Steam leaves a pressure cooker through this pipe in the middle of the lid, and a loose weight on top regulates it. Datum: the lid's top face.

- Lid: 1.5 mm sheet with a 10.2 hole.
- Nut from below: M10 × 1, its thread starting 2.6 under its clamping face. Its 1.3 deep recess holds a silicone washer of 9.6 bore, which must seal on a smooth surface.
- Weight: 73 g in all, to lift at 80 kPa. It closes the pipe's mouth at height 15.5 with a 60° cone, has a 1.8 pilot that enters the pipe, and is guided by a 9.6 bore between heights 9.5 and 12.5.
- A wire clip in the weight has legs 8.0 apart and 0.5 thick, centred at height 6.55. It must run free at first, catch after 2 mm of lift, and let go with a firm pull.
- The weight's underside is at height 5.
- The cook must be able to see through the pipe. 100,000 a year.

The pressure fixes the bore. 73 g is 0.716 N; divided by 80 kPa that is 8.95 mm², a 3.4 mm hole. It runs straight through, so it can be looked through and cleaned.

I turn the pipe in 304 from 12 mm hexagon bar. The bar's own flats, 4 mm high, hold the pipe while the nut is tightened and stay 1 mm under the weight.

Above them a 7.2 mm neck lets the clip's legs run free. A 9 mm bead follows, which guides the weight's bore and stops the clip. The bead's underside is a cone, not a step, so a firm pull spreads the legs and the weight comes off. A taper toward the mouth leads the weight on.

Under the hexagon, the first 2.6 mm of the M10 stub is plain, 1.5 mm in the lid and 1.1 mm below it, because the washer can't seal on a thread. A relief 1.3 mm wide separates it from the thread.

CAD program (CadQuery, mm):

```python
"""Vent pipe."""

import math

import cadquery as cq

WALL = 1.5
BOSS_Z = 243.5
STUB_D = 10
STUB_L = 9.5
UNDERCUT_D = 8.6
UNDERCUT_W = 1.3
RECESS_H = 1.3
SHANK_L = WALL + RECESS_H - 0.2  # the washer hugs this plain part of the stub
VENT_D, PIPE_AF, PIPE_HEX, PIPE_H, NECK_D, BEAD_D, LIFT = 3.4, 12, 4, 15.5, 7.2, 9, 2
WEIGHT_Z = 248.5
GROOVE_W = 0.7
GROOVE_Z = 1.2

STUB_LINE = [(STUB_D / 2 - 0.6, -STUB_L), (STUB_D / 2, -STUB_L + 0.6), (STUB_D / 2, -SHANK_L - UNDERCUT_W), (UNDERCUT_D / 2, -SHANK_L - UNDERCUT_W),
             (UNDERCUT_D / 2, -SHANK_L), (STUB_D / 2, -SHANK_L), (STUB_D / 2, 0)]


def hex_line(af, z):
    """The top of a hexagon at z, its corners chamfered."""
    return [(af * 0.6, z - af * 0.06), (af / 2, z)]


BEAD_Z = WEIGHT_Z - BOSS_Z + GROOVE_Z + GROOVE_W / 2 + LIFT - 0.65
PIPE_LINE = [*hex_line(PIPE_AF, PIPE_HEX), (NECK_D / 2, PIPE_HEX), (NECK_D / 2, BEAD_Z), (BEAD_D / 2, BEAD_Z + 1.6), (BEAD_D / 2, PIPE_H - 3), (VENT_D / 2 + 0.8, PIPE_H)]
af = PIPE_AF
top_line = PIPE_LINE
bore = VENT_D

hexagon = cq.Workplane("XY").polygon(6, af / math.cos(math.pi / 6)).extrude(20, both=True)

piece = (
    cq.Workplane("XZ")
    .polyline([(bore / 2, -STUB_L), *STUB_LINE, (af * 0.6, 0), *top_line, (bore / 2, top_line[-1][1])])
    .close()
    .revolve(360, (0, 0, 0), (0, 1, 0))
    .intersect(hexagon)
)

result = piece
```
